This is the front enclosure of a cabinet-mounted transfer switch. Coordinates are in mm from the panel centre: x right, y up, z outward.

- Base: flat at z 9, with 3.4 holes at (±32.4, 46) and (±32.4, -47), reached from behind.
- Two breakers: each 35.6 x 80, centred at (±53.3, -1), shoulders at z 58.3. Moving parts above their middles reach z 90. Their moulded cases are closed at the sides, where pivot plates and their screw heads stand out to x ±75 at z 66 to 78.
- Terminal screws: x ±44.4 and ±62.2, y 30 and -32. Cables enter vertically at z 33.5; arc gas leaves at z 15.
- Handle hub: diameter 17.5 at (0, -8). Cam below it reaches z 93.2.
- Snap-in rocker: opening 19.2 x 13 at (0, 31.7).
- 3 mm lamps: (±20.5, 39), (±25, -52.7).
- Signal plug: 29 wide, entering from below at z 74.6 to 89; screws face forward.
- Board inside: x ±31, y -56 to 49.5.
- Room: 170 x 150 x 130.
- IP20, flame retardant, 40 °C; 50,000 a year.

The enclosure must insulate, resist flame and carry many openings, so I mould it in PC-ABS V0. One moulding replaces a folded cover and its insulating lining.

It steps with what lies beneath: shoulders at z 60 over the terminals, side covers at z 93 over the moving parts, and a face at z 96 over the cam. The face is nominally 2 mm thick and the side covers 1.5 mm. Walls have 0.75° of draft and the main hollow opens toward the base. The left and right ends are open up to z 78 to clear the pivot plates and their screws; the breakers' own cases close them.

The 14 mm square cable windows and the vents run straight through the top and bottom walls, so two slides can form them. Screwdriver holes are 7.6 mm across, and the hub hole is 18 mm.

Four internal posts run down to the base and take screws from behind, which keeps fixings off the front. The lower edge of the face drops to z 89 to give a screwdriver more room at the signal plug's screws.

CAD program (CadQuery, mm):

```python
"""Housing."""

import cadquery as cq
from math import cos, radians, sin, tan

DRAFT = 0.75  # of moulded walls


def turned(point, angle, about=(0, 0)):
    """A point of a piece that is turned by angle and has its origin at about."""
    c, s = cos(radians(angle)), sin(radians(angle))
    return about[0] + c * point[0] - s * point[1], about[1] + s * point[0] + c * point[1]


DECK = 9
PILOT = 2.4
FACE, FACE_SIZE, FACE_Y, SKIN = 96, (69, 111.5), -3.25, 2
BAY_X, BAY_Y = 53.3, -1  # middle of a breaker
SHOULDER, SHOULDER_SIZE = 60, (148, 84.4)
COVER, COVER_SIZE, COVER_SKIN, COVER_LIP = 93, (151.4, 48), 1.5, 78
NOTCH, NOTCH_W, NOTCH_Y = 89, 32, -49.5
AXIS_Y, HUB_D = -8, 17  # handle and motor
GROOVE_CORNER, GROOVE_PITCH, GROOVE_END, GROOVE_W, GROOVE_DEEP, GROOVE_FLANK = 27, 3.7, 28.3, 2, 0.7, 45
ROCKER_Y = 31.7
ROCKER_CUT = (19.2, 13)
LAMPS, LAMP_HOLE = [(-20.5, 39), (20.5, 39), (-25, -52.7), (25, -52.7)], 3.3
LEGEND, LEGEND_Y = (12.4, 4.5), -48
FACE_LABEL = (64, 25)
FACE_LABEL_Y = 36.3
LABEL_SINK = 0.3
WIRE_WINDOW, VENT, VENT_V = (14, 14), (10, 2.5), 6
POSTS = [(x, y) for x in (-32.4, 32.4) for y in (-47, 46)]  # screw posts
POLE = 17.8
POLE_H = 80
POLE_SHOULDER = 49.3
TERMINAL = 31
STRAP_TOP = 30.4
STRAP_T = 2
CAGE_FLOOR = 20.5
CAGE_LIFT = STRAP_TOP - STRAP_T - CAGE_FLOOR
WIRE_V = CAGE_FLOOR + CAGE_LIFT / 2
BRACKET_TOP = 65
SPACER = 8
BOARD_T = 1.6
BOARD_TOP = BRACKET_TOP + SPACER + BOARD_T
HEADER_Y = -57
PLUG_W = 29
PLUG_END = -68


def rect(x0, x1, y0, y1, r=0):
    """A rectangle from its sides, with corners rounded by r."""
    face = cq.Sketch().push([((x0 + x1) / 2, (y0 + y1) / 2)]).rect(x1 - x0, y1 - y0).reset()
    return face.vertices().fillet(r).reset() if r else face


def prism(face, start, end, taper=DRAFT):
    """A sketch extruded from z = start to end, and drafted toward end."""
    return cq.Workplane("XY", origin=(0, 0, start)).placeSketch(face).extrude(end - start, taper=taper)


def block(size, centre, low, high, r=0):
    """A drafted block that has size at its top."""
    grow = (high - low) * tan(radians(DRAFT))
    w, h = size[0] / 2 + grow, size[1] / 2 + grow
    return prism(rect(centre[0] - w, centre[0] + w, centre[1] - h, centre[1] + h, r + grow if r else 0), low, high)


def post(at, r, start, end, taper=DRAFT):
    """A drafted round with radius r at start."""
    return prism(cq.Sketch().push([at]).circle(r).reset(), start, end, taper)


def housing_outside():
    body = block(FACE_SIZE, (0, FACE_Y), DECK, FACE, 3).edges(">Z").fillet(1.5)
    for size, low, high in (SHOULDER_SIZE, DECK, SHOULDER), (COVER_SIZE, DECK + POLE_SHOULDER, COVER):
        body = body.union(block(size, (0, BAY_Y), low, high, 1).edges(">Z").fillet(0.8))
    collar = cq.Solid.makeCone(5, 4.6, 0.8)  # collars round the terminal screws
    body = body.union(
        cq.Workplane("XY", origin=(0, 0, SHOULDER)).pushPoints(TERMINALS).eachpoint(lambda loc: collar.moved(loc))
    )
    body = body.cut(prism(rect(-NOTCH_W / 2, NOTCH_W / 2, NOTCH_Y - 15, NOTCH_Y, 1.5), FACE, NOTCH, 5))

    grooves = cq.Workplane("XY")
    for step in range(-4, 5):  # diagonal grooves in the four corners round the handle
        x, y = GROOVE_CORNER - GROOVE_PITCH * max(step, 0), GROOVE_CORNER + GROOVE_PITCH * min(step, 0)
        along, across = turned((x, y), -45)
        inner = (GROOVE_END**2 - across**2) ** 0.5
        for corner in 45, 135, 225, 315:
            grooves.add(
                cq.Workplane("XY", origin=(0, 0, FACE))
                .pushPoints([turned(((along + inner) / 2, across), corner, (0, AXIS_Y))])
                .slot2D(along - inner + GROOVE_W, GROOVE_W, corner)
                .extrude(-GROOVE_DEEP, taper=GROOVE_FLANK)
            )
    body = body.cut(grooves)

    label = (
        cq.Workplane("XY", origin=(0, FACE_LABEL_Y, FACE))
        .rect(FACE_LABEL[0] + 0.6, FACE_LABEL[1] + 0.6)
        .extrude(-LABEL_SINK)
        .edges("|Z")
        .fillet(0.8)
    )
    legends = (
        cq.Workplane("XY", origin=(0, 0, FACE))
        .pushPoints([(x, LEGEND_Y) for x, _ in LAMPS[2:]])
        .rect(*LEGEND)
        .extrude(-LABEL_SINK)
    )
    return body.cut(label).cut(legends)


def housing_rooms():
    """The hollow behind the face, the two breaker bays and their open ends."""
    ceiling = DECK + POLE_SHOULDER + 0.2
    rooms = block((FACE_SIZE[0] - 2 * SKIN, FACE_SIZE[1] - 2 * SKIN), (0, FACE_Y), DECK, FACE - SKIN, 1)
    rooms = rooms.cut(
        prism(rect(-NOTCH_W / 2 - SKIN, NOTCH_W / 2 + SKIN, NOTCH_Y - 15, NOTCH_Y + SKIN, 3), FACE, NOTCH - SKIN, 5)
    )
    rooms = rooms.union(
        block((COVER_SIZE[0] - 2 * COVER_SKIN, COVER_SIZE[1] - 2 * COVER_SKIN), (0, BAY_Y), DECK, COVER - COVER_SKIN)
    )
    rooms = rooms.union(block((2 * BAY_X, POLE_H + 0.7), (0, BAY_Y), DECK, ceiling - 12))
    lip_w = COVER_SIZE[1] - 2 * COVER_SKIN + 2 * (COVER - COVER_SKIN - COVER_LIP) * tan(radians(DRAFT))
    for side in -1, 1:
        end = (side * SHOULDER_SIZE[0] / 2, BAY_Y)
        rooms = (
            rooms.union(block((2 * POLE + 0.6, POLE_H + 0.4), (side * BAY_X, BAY_Y), DECK, ceiling))
            .union(block((8, COVER_SIZE[1] + 1.4), end, DECK, ceiling))
            .union(block((6, lip_w), end, DECK, COVER_LIP))
        )
    for at in POSTS:
        rooms = rooms.cut(post(at, 4, FACE - SKIN, DECK))
        if at[1] > 0:  # the upper posts are webbed into their corners
            rooms = rooms.cut(prism(rect(at[0] - 3, at[0] + 3, at[1], at[1] + 10), FACE - SKIN, DECK))
    return rooms


def housing_windows(side):
    """Wire windows and vents of the upper (1) or lower (-1) wall, and the signal plug's window."""
    windows = cq.Workplane("XY")
    for (w, h), v in (WIRE_WINDOW, WIRE_V), (VENT, VENT_V):
        windows.add(
            cq.Workplane("XY", origin=(0, BAY_Y + side * (POLE_H / 2 + 15), DECK + v))
            .pushPoints([(x, 0) for x in POLE_X])
            .box(w, 30, h)
        )
    if side < 0:
        plug = rect(-PLUG_W / 2 - 0.3, PLUG_W / 2 + 0.3, PLUG_END, HEADER_Y + 0.3)
        windows.add(prism(plug, BOARD_TOP - 0.3, NOTCH + 0.3, 0))
    return windows


POLE_X = [side * BAY_X + half * POLE / 2 for side in (-1, 1) for half in (-1, 1)]
TERMINALS = [(x, BAY_Y + y) for x in POLE_X for y in (-TERMINAL, TERMINAL)]

housing = housing_outside().cut(housing_rooms()).cut(housing_windows(1)).cut(housing_windows(-1))

# openings for the handle, the rocker and the lamps
housing = housing.cut(
    cq.Workplane("XY", origin=(0, 0, FACE - SKIN))
    .moveTo(0, AXIS_Y)
    .circle(HUB_D / 2 + 0.5)
    .moveTo(0, ROCKER_Y)
    .rect(*ROCKER_CUT)
    .pushPoints(LAMPS)
    .circle(LAMP_HOLE / 2)
    .extrude(SKIN)
)

# terminal screws
housing = housing.cut(
    cq.Workplane("XY", origin=(0, 0, SHOULDER - 2)).pushPoints(TERMINALS).circle(3.8).extrude(4)
)

for at in POSTS:
    housing = housing.cut(post(at, PILOT / 2, DECK, DECK + 10))

result = housing
```
